With the printer's door open, you can see a gap between the vacuum chamber's front frame and the sheet cover on top of the machine. We want it closed with a part that comes off together with that cover.

Positions are from the frame's front face and the machine's middle line, heights from the floor. The frame is 1250 mm wide, centred, and its top is at 2190 mm. The cover is 2 mm steel sheet. Its underside is at 2243 mm and its front edge 2 mm behind the frame's face. That edge overhangs the nearest pillars and is rather soft, so some stiffness there would help.

To the left, a painted jamb begins 627 mm from the middle; to the right, a cover strip begins at 639 mm. The pillars leave 66 mm of depth behind the frame's face. There is no load but an occasional hand. One per machine, 12 a year.

This is a blind for a 53 mm gap, and it can stiffen the cover at the same time. One fold in 2 mm sheet does both. The upright face is 51 mm high and ends 2 mm above the frame, so the cover can be lowered into place without the painted edge landing on the steel. The flange runs 25 mm back under the cover and gives room to weld it on.

The face is flush with the cover's front edge. Standing upright, it stiffens that edge far more than a second flat layer would.

It is 1250 mm wide, the same as the frame. That leaves 2 mm to the jamb on the left and 14 mm to the strip on the right.

I use DC01 like the usual covers, because it folds and welds easily. The blank is a plain rectangle, cut by laser, and the part is powder-coated together with the cover after welding.

The model, in CadQuery:

```python
"""Lintel.

The origin is on the machine's middle line, at the front edge of the cover's underside:
2 mm behind the frame's face and 2243 mm above the floor. Y runs to the back, Z up.
"""

import cadquery as cq

TOP = 2245
SHEET = 2
TRAY = 25
CHAMBER_Z = (865, 2190)

FRAME_X = 625

bottom = CHAMBER_Z[1] + 4 - TOP

# Section of a bent sheet: the bend's outside radius is two thicknesses.
lintel = (
    cq.Workplane("YZ")
    .polyline([
        (TRAY, 0),
        (0, 0),
        (0, bottom),
        (SHEET, bottom),
        (SHEET, -SHEET),
        (TRAY, -SHEET),
    ])
    .close()
    .extrude(FRAME_X, both=True)
    .edges(cq.selectors.NearestToPointSelector((0, 0, 0)))
    .fillet(2 * SHEET)
    .edges(cq.selectors.NearestToPointSelector((0, SHEET, -SHEET)))
    .fillet(SHEET)
)

result = lintel
```
